Floor of a driverless lifting vehicle's welded frame; 40 a year. Datum: vehicle centre, x forward.

- Covers' inner faces: x ±648, y ±438, corners cut 77 mm at 45°.
- Underside 22 mm above the floor.
- Driven wheels, 200 × 65 mm: x 0, y ±385. Their drives reach inward to y ±40, with flanges 128 mm across, and must be serviced from below.
- Four twin-wheel casters at (±552, ±260): 100 mm wheels, 78 mm wide over the pair, trail 28 mm, swivelling freely. The front ones swing ±2° with the rockers about x 210, the rear ones ±1.5° with their beam about y 0, both 100 mm above the floor.
- Pivot seats on top, each with four M8 screws on 76 × 15 mm (76 along x at the rockers, along y at the rear) and a central 8 mm dowel: at (210, ±328 ±47.3) and (-552 ±47.3, 0).
- Each rocker's pair of seats is pulled upward by up to 8 kN.
- M8 studs of rubber stops: (-135, ±328), (440, ±328), (-552, ±110), (-552, ±140).
- Covers under the drives, M3 threads: (±81, ±70), (±81, ±267). Wheel guards on top, M5 threads: (±129, ±353), (±129, ±388).
- Bulkheads and posts are welded on top. Indoor use.

The pivots push the seats up, away from the plate, so the vehicle hangs on the seat screws. Eight M8 screws share 8 kN, 1 kN each. An 8 mm plate gives each six turns of thread without nuts underneath, where there are only 22 mm to the floor.

I laser-cut it from S355 in one piece, 0.5 mm inside the covers. Each wheel gets a 220 mm wide notch. The 180 mm caster openings leave about 7 mm round the swivelling wheels when level, about 2.5 mm at the front with a rocker fully down there, and only a 5.5 mm rim at the plate's end.

The 144 mm wide drive openings run into the wheel notches and clear the gearbox flange by 8 mm a side. They start at y ±50, so a motor has to be tilted out.

Welding would shift the pivot lines. The seats' dowel holes and threads are therefore made afterwards in one jig, and the seats' lands stay bare of paint.

CAD program (CadQuery, mm):

```python
"""Base plate, drawn with z = 0 at its underside; the heights named below count from the floor under the wheels.

The seats' dowel holes and threads are made in one jig after welding, and their lands stay bare.
"""

from math import sqrt
import cadquery as cq

HALF_L, HALF_W, CORNER = 650, 440, 78
SKIN = 2
BASE_T = 8
TUBE = 40
FRAME_Y = HALF_W - SKIN - TUBE  # inner faces of the side frames
END_X = 477
FRONT_RIB_X = 262
COVER_SCREW = 3
HATCH, HATCH_Y, HATCH_LAP = 144, 50, 18  # under each wheel drive: width, inner end, overlap of its cover
WHEEL_D = 200
PIVOT_X = 210
ARM_Y = 328
BOSS_L = 60
BUSH_FLANGE = 2
SEAT_T = 30
SEAT_HOLES = (76, 15)
SEAT_DOWEL = 8
DOWEL_GRIP = 0.02
SEAT_OFFSET = BOSS_L / 2 + BUSH_FLANGE + 0.3 + SEAT_T / 2
CASTER_X = 552
CASTER_Y = 260
CASTER_WELL = 180
ROCKER_BUFFER_X = (-135, 440)
BEAM_BUFFER_Y = 110
BEAM_SPRING_Y = 140
MUDGUARD_Y = (343, 436)
MUDGUARD_SIDE = (118, 151)


def round_the_end(depth, right_x, left_x):
    """The plan of the front end, depth below the skin, from right_x on the -Y side to left_x on the +Y side."""
    x, y, c = HALF_L - depth, HALF_W - depth, CORNER - depth * (2 - sqrt(2))
    return [(right_x, -y), (x - c, -y), (x, c - y), (x, y - c), (x - c, y), (left_x, y)]


def grid(pitch_x, pitch_y, at=(0, 0)):
    return sorted({(at[0] + i * pitch_x / 2, at[1] + j * pitch_y / 2) for i in (-1, 1) for j in (-1, 1)})


def window(a0, a1, b0, b1, radius):
    """A rectangular cutter between two corners, as thick as the plate."""
    return (
        cq.Workplane("XY")
        .center((a0 + a1) / 2, (b0 + b1) / 2)
        .rect(abs(a1 - a0), abs(b1 - b0))
        .extrude(BASE_T)
        .edges("|Z")
        .fillet(radius)
    )


ROCKER_SEATS = [(PIVOT_X, side * ARM_Y + s * SEAT_OFFSET) for side in (1, -1) for s in (-1, 1)]
BEAM_SEATS = [(-CASTER_X + s * SEAT_OFFSET, 0) for s in (-1, 1)]
SEATS = ROCKER_SEATS + BEAM_SEATS
SEAT_SCREWS = [p for seat in ROCKER_SEATS for p in grid(*SEAT_HOLES, at=seat)]
SEAT_SCREWS += [p for seat in BEAM_SEATS for p in grid(*SEAT_HOLES[::-1], at=seat)]
BUFFERS = [(x, s * ARM_Y) for s in (1, -1) for x in ROCKER_BUFFER_X] + [(-CASTER_X, s * BEAM_BUFFER_Y) for s in (1, -1)]
BEAM_SPRINGS = [(-CASTER_X, s * BEAM_SPRING_Y) for s in (1, -1)]
CASTERS = [(x, y) for x in (CASTER_X, -CASTER_X) for y in (CASTER_Y, -CASTER_Y)]
WHEEL_WELL_Y = ARM_Y - 36
HATCH_SCREWS = [(s * (HATCH + HATCH_LAP) / 2, y) for s in (-1, 1) for y in (HATCH_Y + 20, WHEEL_WELL_Y - 25)]
MUDGUARD_SCREWS = [(s * (MUDGUARD_SIDE[0] + 11), y) for s in (-1, 1) for y in (MUDGUARD_Y[0] + 10, FRAME_Y - 10)]

end = round_the_end(SKIN + 0.5, 0, 0)[1:-1]
plate = (
    cq.Workplane("XY")
    .polyline(end + [(-x, -y) for x, y in end])
    .close()
    .extrude(BASE_T)
    .edges("|Z")
    .fillet(6)
)

for s in (-1, 1):
    plate = plate.cut(window(-WHEEL_D / 2 - 10, WHEEL_D / 2 + 10, s * WHEEL_WELL_Y, s * (HALF_W + 70), 60))
    plate = plate.cut(window(-HATCH / 2, HATCH / 2, s * HATCH_Y, s * ARM_Y, 12))  # motor and gearbox come out downward
plate = plate.cut(window(FRONT_RIB_X + 40, END_X - 35, -190, 190, 50))

for points, diameter in (
    ([(x, s * y) for s in (-1, 1) for x, y in HATCH_SCREWS], COVER_SCREW),
    ([(x, s * y) for s in (-1, 1) for x, y in MUDGUARD_SCREWS], 5),
    (CASTERS, CASTER_WELL),
    (SEAT_SCREWS + BUFFERS + BEAM_SPRINGS, 8),
    (SEATS, SEAT_DOWEL + DOWEL_GRIP),
):
    holes = cq.Workplane("XY").pushPoints(points).circle(diameter / 2).extrude(BASE_T)
    plate = plate.cut(holes)

result = plate
```
